We need the link between shoulder and elbow of a welding robot, 300 a year. Datum is the shoulder axis at its reducer's face, with the arm upright.

- Shoulder reducer: 70 mm recess, ten M10 on a 104 mm circle, a 6 mm pin on that circle, forward.
- Elbow reducer: 580 mm up, face 13 mm nearer the motors; 44 mm recess, eight M8 on 68 mm, pin likewise.
- A 16 mm harness with a 26 mm plug enters on one axis and leaves on the other, from outside.
- Each reducer has two grease outlets in its recess, one forward and one behind, 50 mm apart at the shoulder and 24 at the elbow. The arm carries an M8 × 1 plug for each.
- A cover closes each end from outside, with four M4 on a 142 mm circle at the shoulder and 98 at the elbow. An M6 earth screw sits inside the shoulder end.
- Leant back 93°, the arm lands on a 54 mm rubber roller, 115 mm behind and 80 below the datum. Folded forward 159°, it lands on a buffer face 65 mm behind and 130 below. The roller reaches from 10 to 49 mm outboard of the datum, the 40 mm buffer from 13 to 53.
- The elbow's stop, foot 76 × 32 mm with two M10 56 mm apart, sits 62 mm from the elbow axis, 65° above forward, 11 mm outboard of the datum. It brings 18 kN.

Peak moments are 1,500 N m at the shoulder and 610 at the elbow. Stiffness counts most.

Stiffness and a hollow shape at 300 a year point to ductile iron, sand cast round one core and milled from both sides.

The shaft is a closed box with 7 mm walls, 143 by 82 mm at mid-length. At 1,500 N m even its slimmest section stays under 20 MPa. The harness runs inside it.

Each hub has a plate under the screw heads, 24 mm at the shoulder and 18 at the elbow, and a 4 mm spigot that centres in the reducer's recess. Outer openings of 126 and 86 mm let screws, tools and the harness plug in.

Near the shoulder the rear edge lies about 47 mm behind the axis and the front edge about 106 ahead, which is where roller and buffer meet them. The arm therefore bows forward.

A flat is milled on the elbow hub for the stop, and a thickened pad behind it gives its M10 threads 17 mm of depth.

The part in build123d (millimetres):

```python
"""Lower arm, upright: x forward, y toward the motors, z up. The origin is on the shoulder axis, 95 mm from the brief's datum toward the motors."""

import math
from bisect import bisect
from functools import cache
from itertools import accumulate
from typing import NamedTuple
from build123d import *

ARM_LENGTH = 580  # shoulder to elbow
STOCK = 2.5  # machining stock on the castings
DRAFT, DRUM_DRAFT = 1.5, 1.1
DRUM_LEAN = math.tan(math.radians(DRUM_DRAFT))
LEAD_IN = 0.5  # also breaks the milled edges that a hand meets
PLAY = 0.04  # comes off the diameter of a spigot
ZERO_MARK = (4, 3, 14)  # width, depth, length; with its axis at zero, a 4 mm gauge enters a notch in each link
PITCH = {3: 0.5, 4: 0.7, 5: 0.8, 6: 1, 8: 1.25, 10: 1.5, 12: 1.75}
CLEARANCE = {3: 3.4, 4: 4.5, 5: 5.5, 6: 6.6, 8: 9, 10: 11, 12: 14}
COUNTERBORE = {3: 6.5, 4: 8, 5: 10, 6: 11, 8: 15, 10: 18}
HEAD = {3: (5.5, 2.5), 4: (7, 3), 5: (8.5, 4), 6: (10, 5), 8: (13, 6), 10: (16, 8), 12: (18, 10)}  # ISO 4762: head, key
UP = (Align.CENTER, Align.CENTER, Align.MIN)
DOWN = (Align.CENTER, Align.CENTER, Align.MAX)
CUT, ASIDE = Mode.SUBTRACT, Mode.PRIVATE


def facing(way, x=0, y=0, z=0):
    """A place whose z points along the named axis. Its own x and y are y, z on an X face and x, z on a Y face; y is reversed on -X, +Y and -Z."""
    z_dir = {"X": Vector(1, 0, 0), "Y": Vector(0, 1, 0), "Z": Vector(0, 0, 1)}[way[1]] * (1 if way[0] == "+" else -1)
    return Plane((x, y, z), (0, 1, 0) if way[1] == "X" else (1, 0, 0), z_dir).location


def ring(circle, count, start=0):
    return [(circle / 2 * math.cos(a), circle / 2 * math.sin(a)) for a in (math.radians(start + 360 * k / count) for k in range(count))]


def outline(points, plane=Plane.XZ):
    """A polygon; a third number rounds its corner."""
    with BuildSketch(plane) as sketch:
        Polygon(*[p[:2] for p in points], align=None)
        for p in points:
            if len(p) > 2:
                fillet(sketch.vertices().sort_by_distance((*p[:2], 0))[0], p[2])
    return sketch.sketch


def spin(profile, at=Location(), mode=Mode.ADD):
    """Revolves a profile of (radius, height) about the z axis of a place."""
    return revolve(at * outline(profile), Axis(at), mode=mode)


def rod(d, start, end, at=Location(), mode=Mode.ADD):
    with Locations(at * Pos(0, 0, min(start, end))):
        Cylinder(d / 2, abs(end - start), align=UP, mode=mode)


def block(x, y, z, mode=Mode.ADD):
    with Locations((min(x), min(y), min(z))):
        Box(*(abs(b - a) for a, b in (x, y, z)), align=Align.MIN, mode=mode)


def stepped(*steps):
    """The outside of a turned piece from (diameter, from, to), with a lead-in at each corner."""
    points = []
    for k, (d, start, end) in enumerate(steps):
        before, after = (steps[i][0] if 0 <= i < len(steps) else 0 for i in (k - 1, k + 1))
        points += [(d / 2 - LEAD_IN, start), (d / 2, start + LEAD_IN)] if d > before + 1.5 else [(d / 2, start)]
        points += [(d / 2, end - LEAD_IN), (d / 2 - LEAD_IN, end)] if d > after + 1.5 else [(d / 2, end)]
    return points


class Holes(NamedTuple):
    """A pattern of holes in a face, whose z points out of the metal. Depths count from that face."""
    at: Location
    spots: list
    d: float
    depth: float
    pitch: float = 0  # tapped
    seat: tuple = ()  # counterbore: diameter, depth, and how far above the face it starts
    through: bool = True
    reamed: bool = False

    @property
    def drilled(self):
        return self.depth if self.through else self.depth + 3 * self.pitch + self.reamed

    @property
    def drill_size(self):
        return round(self.d - self.pitch + 0.001, 1) if self.pitch else round(self.d - 0.2 * self.reamed, 2)

    def places(self, lift=0):
        """Where a screw's head bears, on a part as thick as lift."""
        return [self.at * Pos(x, y, lift - (self.seat[1] if self.seat else 0)) for x, y in self.spots]

    def threads(self):
        return [{"male": False, "d": self.d, "pitch": self.pitch, "from": tuple(p.position), "to": tuple((p * Pos(0, 0, -self.depth)).position)} for p in self.places()]


def tapped(at, spots, size, depth, through=False, pitch=0):
    return Holes(at, spots, size, depth, pitch or PITCH[size], through=through)


def clear(at, spots, size, depth, sink=None, above=1):
    return Holes(at, spots, CLEARANCE[size], depth, seat=() if sink is None else (COUNTERBORE[size], sink, above))


def pinned(at, spots, size, depth, through=False):
    """H7, for dowel pins."""
    return Holes(at, spots, size, depth, through=through, reamed=True)


def drill(*patterns):
    for h in patterns:
        with Locations(*[h.at * Pos(x, y) for x, y in h.spots]):
            Cylinder(h.d / 2, h.depth, align=DOWN, mode=CUT)
            if h.drilled > h.depth:
                Cylinder(h.drill_size / 2, h.drilled, align=DOWN, mode=CUT)
        if h.seat:
            with Locations(*h.places()):
                Cylinder(h.seat[0] / 2, h.seat[1] + h.seat[2], align=UP, mode=CUT)


class Land(NamedTuple):
    """A round face that is milled to size, and the spigot (diameter, height) left standing on it."""
    at: Location
    d: float
    spigot: tuple = ()


def face_off(*lands):
    for land in lands:
        r, top = land.d / 2, 12
        if land.spigot:
            s, h = (land.spigot[0] - PLAY) / 2, land.spigot[1]
            spin([(s, 0), (r, 0), (r, top), (s - LEAD_IN - 3, top), (s - LEAD_IN - 3, h + 3), (s, h - LEAD_IN)], land.at, CUT)
        else:
            rod(land.d, 0, top, land.at, CUT)


def notch(*places):
    """Zero marks; each runs out of its face along the x of its place."""
    wide, deep, long = ZERO_MARK
    for at in places:
        with BuildSketch(at) as mark:
            with Locations((long / 2, 0)):
                SlotCenterToCenter(long, wide)
        extrude(mark.sketch, amount=-deep, mode=CUT)


def radial(at, angle, r):
    return at * Rot(0, 0, angle) * Pos(r, 0)


def blend(part, solid, radius):
    """Adds a solid, with a fillet where it meets what stood before."""
    before = part.part
    add(solid)
    fillet(list(new_edges(before, solid, combined=part.part)), radius)


def section(x, y0, y1, z0, z1, n, slope):
    """The outline across X at x, widest at z = 0. n: 2 an ellipse, 6 nearly square. Both halves lean in by slope, the draft."""
    y, half, edges = (y0 + y1) / 2, (y1 - y0) / 2, []
    for high in (z1, z0):
        lean = min(slope * abs(high), 0.6 * half)
        turns = [k * math.pi / 400 for k in range(401)]
        rise = [abs(math.sin(t)) ** (2 / n) if 0 < k < 400 else 0 for k, t in enumerate(turns)]
        fine = [Vector(x, y + (half - lean * r) * math.copysign(abs(math.cos(t)) ** (2 / n), math.cos(t)), high * r) for t, r in zip(turns, rise)]
        run = [0, *accumulate((b - a).length for a, b in zip(fine, fine[1:]))]
        spots = [(bisect(run, s := run[-1] * k / 12) - 1, s) for k in range(1, 12)]
        points = [fine[0], *(fine[i] + (fine[i + 1] - fine[i]) * ((s - run[i]) / (run[i + 1] - run[i])) for i, s in spots), fine[-1]]
        ways = [Vector(0, -lean, way * high).normalized() * (run[-1] / 12) for way in (1, -1)]
        edges.append(Edge.make_spline(points, ways, parameters=list(range(13)), scale=False))
    return Wire(edges)


def even(rows, count):
    """Rows at even steps, on curves that pass through the given ones and never overshoot them."""
    steps = [math.hypot(b[0] - a[0], max(abs(v - u) for u, v in zip(a[1:5], b[1:5]))) for a, b in zip(rows, rows[1:])]
    rates = [[(v - u) / h for u, v in zip(a, b)] for a, b, h in zip(rows, rows[1:], steps)]
    slopes = [rates[0], *([2 * p * q / (p + q) if p * q > 0 else 0 for p, q in zip(a, b)] for a, b in zip(rates, rates[1:])), rates[-1]]
    out = []
    for i in range(count):
        s, k = i * sum(steps) / (count - 1), 0
        while k < len(steps) - 1 and s > steps[k]:
            s, k = s - steps[k], k + 1
        t, h = s / steps[k], steps[k]
        out.append([(1 + 2 * t) * (1 - t) ** 2 * a + t * (1 - t) ** 2 * h * p + t * t * (3 - 2 * t) * b + t * t * (t - 1) * h * q for a, b, p, q in zip(rows[k], rows[k + 1], slopes[k], slopes[k + 1])])
    return out


def body(rows, at, wall=0, draft=DRAFT, count=14):
    """A smooth solid along the X of a plane, through rows (x, y0, y1, z0, z1, n). With wall: the room inside it."""
    def slope(k, i):
        a, b = rows[max(k - 1, 0)], rows[min(k + 1, len(rows) - 1)]
        return (b[i] - a[i]) / (b[0] - a[0])
    inner = [(r[0], *(r[i] + wall * math.hypot(1, slope(k, i)) * (1 if i % 2 else -1) for i in range(1, 5)), r[5]) for k, r in enumerate(rows)]
    return Solid.make_loft([at * section(*r, math.tan(math.radians(draft))) for r in even(inner, count)])


class Servo(NamedTuple):
    """An AC servo motor; z = 0 is its flange's face, the shaft points to +z and the plugs to +x."""
    watts: int
    frame: float
    length: float
    flange: float  # thickness
    pilot: tuple  # diameter, height
    circle: float
    screw: int
    shaft: tuple  # diameter, length
    plug: float  # across
    way: str  # in which the leads leave
    kg: float

    @property
    def spots(self):
        return ring(self.circle, 4, 45)

    @property
    def holes(self):
        return clear(facing("-Z", z=-self.flange), self.spots, self.screw, self.flange)

    @property
    def stations(self):
        """Ends of the stator, the brake and the encoder, behind the flange's face."""
        return [-round(self.length * share) for share in (0.7, 0.86, 1)]

    def socket(self, lead):
        """Where a lead's plug stands; those that point along the motor stand side by side."""
        stator, brake, end = self.stations
        z, aside = {"power": (stator + 0.7 * self.plug, 0), "brake": ((stator + brake) / 2, 1), "encoder": ((brake + end) / 2, -1)}[lead]
        return facing(self.way, (self.frame + self.plug) / 2, aside * (self.plug + 1) * (self.way == "+Z"), z)

    def mouth(self, lead):
        return self.socket(lead) * Pos(0, 0, 1.2 * self.plug)


SERVO_130 = Servo(1500, 130, 230, 12, (110, 5), 145, 8, (22, 57), 24, "+Y", 8.2)
SERVO_80 = Servo(750, 80, 205, 8, (70, 3), 90, 6, (19, 35), 15, "+Z", 3.4)


class Cycloid(NamedTuple):
    """A main joint's drive, along z from the reducer's output face toward the motor."""
    servo: Servo
    ratio: int
    length: float
    body: float
    flange: tuple  # diameter, from, to
    case_bolts: tuple  # circle, count, size
    output: float
    output_bolts: tuple
    pilot: float  # recess in the output face
    adapter: tuple  # thickness, spigot, diameter
    seal: tuple  # shaft, outside, width
    spline: tuple  # module, teeth
    pinion: tuple  # from the motor's face: start, end of the hub, start of the teeth, end
    inlet: float  # radius of the grease inlet in the case's end face; the outlets are in the output's recess
    kg: float

    @property
    def motor(self):
        return facing("-Z", z=self.length + self.adapter[0])

    @property
    def seal_seat(self):
        """In the adapter; the seal ends 1 mm short of the motor's pilot."""
        return self.adapter[0] - self.servo.pilot[1] - 1 - self.seal[2]

    @property
    def key(self):
        """The motor's shaft, and the middle of its key."""
        return self.servo.shaft[0], (self.pinion[0] + self.servo.shaft[1]) / 2

    @property
    def case_spots(self):
        return ring(*self.case_bolts[:2], 15)

    @property
    def output_spots(self):
        return ring(*self.output_bolts[:2], 180 / self.output_bolts[1])

    @property
    def grease_spots(self):
        return ring(self.pilot - 20, 2)

    def case_pin(self, seat):
        return pinned(seat, [(-self.case_bolts[0] / 2, 0)], LINK_PIN[0], LINK_PIN[1] / 2)

    def output_pin(self, seat):
        return pinned(seat, [(self.output_bolts[0] / 2, 0)], LINK_PIN[0], LINK_PIN[1] / 2)

    @property
    def case_holes(self):
        return clear(facing("-Z", z=self.flange[1]), self.case_spots, self.case_bolts[2], self.flange[2] - self.flange[1])

    @property
    def output_holes(self):
        return tapped(facing("-Z"), self.output_spots, self.output_bolts[2], 2 * self.output_bolts[2])

    @property
    def motor_holes(self):
        return tapped(facing("+Z", z=self.length), self.servo.spots, self.servo.screw, 17, True)


BIG = Cycloid(SERVO_130, 121, 76, 166, (196, 12, 32), (181, 12, 8), 136, (104, 10, 10), 70, (24, 120, 165), (50, 72, 8), (2, 20), (7, 23, 40, 60), 72, 9.4)
SMALL = Cycloid(SERVO_80, 126, 70, 112, (140, 10, 26), (126, 12, 6), 92, (68, 8, 8), 44, (16, 74, 108), (45, 62, 8), (1.5, 24), (4, 16, 30, 40), 47, 4.0)
SPIGOT = 4  # height of the spigots that centre the links on the reducers
J2_Y = -95
J3_Y = -82
GREASE_THREAD = (8, 1)
LINK_PIN = (6, 16)  # ISO 2338; one clocks each link to a reducer's case or output
ARM_PARTING, ARM_WALL = -132, 7
ARM_PLANE = Plane((0, ARM_PARTING, 0), (0, 0, 1), (0, 1, 0))
ARM_ROWS = [  # along the arm: rear, front, outer and inner face from the parting, fullness
    (10, -58, 98, -56, 20, 5), (90, -49, 106, -62, 22, 5), (180, -42, 109, -62, 23, 5), (300, -35, 108, -56, 26, 5),
    (390, -37, 102, -47, 30, 5), (455, -41, 94, -41, 34, 5), (505, -49, 85, -38, 37, 5), (570, -52, 63, -35, 38, 5)]


class Hub(NamedTuple):
    """An end of the lower arm; inner and outer are the y of its two faces, from the program's origin."""
    drive: Cycloid
    z: float
    r: float
    inner: float
    outer: float
    edge: float  # radius
    plate: float  # under the screws' heads
    opening: float
    cover: float  # diameter
    cover_circle: float  # of its screws
    zero_angle: float

    def face(self, side):
        return facing("+Y", 0, self.inner, self.z) if side == "inner" else facing("-Y", 0, self.outer, self.z)

    @property
    def lands(self):
        return Land(self.face("inner"), 2 * self.r + 4, (self.drive.pilot, SPIGOT)), Land(self.face("outer"), 2 * self.r - self.edge / 2)

    @property
    def bolts(self):
        return clear(facing("-Y", 0, self.inner - self.plate, self.z), self.drive.output_spots, self.drive.output_bolts[2], self.plate, sink=0, above=4)

    @property
    def grease(self):
        return tapped(facing("-Y", 0, self.inner - self.plate - 2, self.z), self.drive.grease_spots, GREASE_THREAD[0], self.plate + 2 + SPIGOT, True, GREASE_THREAD[1])

    @property
    def pin(self):
        return self.drive.output_pin(self.face("inner"))

    @property
    def zero(self):
        return radial(self.face("inner"), self.zero_angle, self.r - 7)

    @property
    def cover_holes(self):
        return tapped(self.face("outer"), ring(self.cover_circle, 4, 45), 4, 9)


SHOULDER_HUB = Hub(BIG, 0, 103, J2_Y, -198, 26, 24, 126, 156, 142, 180)
ELBOW_HUB = Hub(SMALL, ARM_LENGTH, 73, J3_Y, -178, 14, 18, 86, 116, 98, 135)
HUBS = (SHOULDER_HUB, ELBOW_HUB)
ARM_EARTH = tapped(SHOULDER_HUB.grease.at, [(0, 0)], 6, 12)
ARM_GATE = (36, 22)  # the land where the gate is milled off
J3_STOP_R = 115
J3_STOP_ANGLE = 65
HUB_FLAT = 62
STOP_FOOT = (76, 15)
STOP_T = 32
J3_STOP = radial(facing("+Y", 0, J3_Y - 8, ARM_LENGTH), -J3_STOP_ANGLE, J3_STOP_R)
STOP_SOLE, STOP_SPOTS = facing("+X", HUB_FLAT - J3_STOP_R, 0, -STOP_T / 2), ring(56, 2)
FLAT_END, ARM_STOP = -STOP_T - 1, tapped(J3_STOP * STOP_SOLE, STOP_SPOTS, 10, 17)


@cache
def arm_skin():
    lean = DRUM_LEAN
    with BuildPart() as arm:
        add(body(ARM_ROWS, ARM_PLANE))
        for hub in HUBS:
            inner, outer, pilot = hub.inner + STOCK, hub.outer - STOCK, hub.drive.pilot / 2 + STOCK
            drum = [(0, outer), (hub.r - lean * (ARM_PARTING - outer), outer, hub.edge), (hub.r, ARM_PARTING), (hub.r - lean * (inner - ARM_PARTING), inner),
                    (pilot + 1, inner), (pilot, hub.inner + SPIGOT), (0, hub.inner + SPIGOT)]
            blend(arm, spin(drum, facing("+Y", z=hub.z), ASIDE), 12)
        with BuildPart():
            rod(2 * SHOULDER_HUB.r + 0.4, ARM_PARTING, ARM_PARTING + ARM_GATE[1], facing("+Y"))
            block((-ARM_GATE[0] / 2, ARM_GATE[0] / 2), (-300, 0), (-200, -60), Mode.INTERSECT)
    return arm.part


@cache
def arm_room():
    """The harness runs through the arm from hub to hub."""
    with BuildPart() as room:
        add(body(ARM_ROWS, ARM_PLANE, ARM_WALL))
        block((-200, 200), (-300, 0), (74, ARM_LENGTH - 50), Mode.INTERSECT)
        for hub in HUBS:
            floor, roof, wide = hub.inner - hub.plate - 2, hub.outer + 14, hub.r - 10
            cove = hub.edge - 8  # the plate feeds the hub's wall through it as the casting freezes
            spin([(0, floor), (wide, floor, cove), (wide, roof, hub.edge - 4), (hub.opening / 2, roof), (hub.opening / 2, hub.outer - 30), (0, hub.outer - 30)], facing("+Y", z=hub.z))
        with BuildPart(mode=CUT):  # a pad backs the stop's flat
            with Locations(J3_STOP * Pos(HUB_FLAT - J3_STOP_R - 10, 0, FLAT_END - ARM_WALL)):
                Box(40, STOP_FOOT[0] + 30, STOP_T, align=UP)
            rod(ELBOW_HUB.opening, ELBOW_HUB.outer, 0, facing("+Y", z=ARM_LENGTH), CUT)
    return room.part


def mirrored(side, across):
    """A whole outline from its half; across: 0 mirrors x, 1 mirrors y."""
    return side + [(*(-v if k == across else v for k, v in enumerate(p[:2])), *p[2:]) for p in side[::-1]]


def motor_shell(servo, share, start, end):
    """A length of the motor's body; its corners are cut away for the screws."""
    side, corner = share * servo.frame / 2, share * (servo.circle / 2 - HEAD[servo.screw][0] / 2 - 1) * math.sqrt(2)
    half = [(side, corner - side, side / 6), (corner - side, side, side / 6)]
    return Solid.extrude(outline(mirrored(mirrored(half, 0), 1), Plane.XY.offset(start)).face(), (0, 0, end - start))


def motor_plug(servo, lead):
    """An angled, keyed plug on its socket."""
    at, d = servo.socket(lead), servo.plug
    rod(0.8 * d, servo.frame / 5, at.position.X, facing("+X", 0, at.position.Y, at.position.Z))
    spin(stepped((d, -d / 2, 0.7 * d), (0.8 * d, 0.7 * d, 1.2 * d)) + [(0, 1.2 * d), (0, -d / 2)], at)


def motor_stator(servo):
    (pilot, high), end, collar = servo.pilot, servo.stations[0], servo.shaft[0] + 6
    shield = servo.flange + servo.frame / 10
    with BuildPart() as stator:
        with BuildSketch():
            Rectangle(servo.frame, servo.frame)
            Circle(servo.circle / 2 + 1.2 * servo.screw, mode=Mode.INTERSECT)
        extrude(amount=-servo.flange)
        rod(pilot - PLAY, 0, high)
        add([motor_shell(servo, share, a, b) for share, a, b in ((0.98, -servo.flange, -shield), (0.95, -shield, end + shield), (0.98, end + shield, end))])
        if servo.frame > 100:  # cooling ribs
            with Locations((0, 0, end / 2)):
                with PolarLocations(0.475 * servo.frame, 8):
                    with GridLocations(0, 13, 1, 3):
                        Box(5, 6, -end - 2 * shield - 10, mode=CUT)
        motor_plug(servo, "power")
        rod(0.55 * servo.frame, end, -shield, mode=CUT)
        rod(collar + 0.1, -shield, high, mode=CUT)
        drill(servo.holes)
    return stator.part


def motor_brake(servo):
    start, end = servo.stations[:2]
    with BuildPart() as brake:
        add(motor_shell(servo, 0.8 if servo.frame > 100 else 0.9, start, end))
        motor_plug(servo, "brake")
        rod(servo.shaft[0] + 0.1, start, end, mode=CUT)
    return brake.part


def motor_encoder(servo):
    (start, end), r = servo.stations[1:], 0.33 * servo.frame
    with BuildPart() as encoder:
        if servo.frame > 100:
            spin([(0, start), (r + 1, start), (r, end, r / 8), (0, end)])
        else:
            add(motor_shell(servo, 0.96, start, end))
        motor_plug(servo, "encoder")
        rod(1.5 * r, start, end + 3, mode=CUT)
    return encoder.part


stator, brake, encoder = (cache(make) for make in (motor_stator, motor_brake, motor_encoder))

with BuildPart() as arm:
    add(arm_skin())
    add(arm_room(), mode=CUT)
    for hub in HUBS:
        face_off(*hub.lands)
        drill(hub.bolts, hub.pin, hub.grease, hub.cover_holes)
        notch(hub.zero)
    with Locations(J3_STOP * Pos(HUB_FLAT - J3_STOP_R + 10, 0, FLAT_END)):
        Box(20, 2 * ELBOW_HUB.r, 2 * STOP_T, align=UP, mode=CUT)
    drill(ARM_EARTH, ARM_STOP)

result = arm.part
```
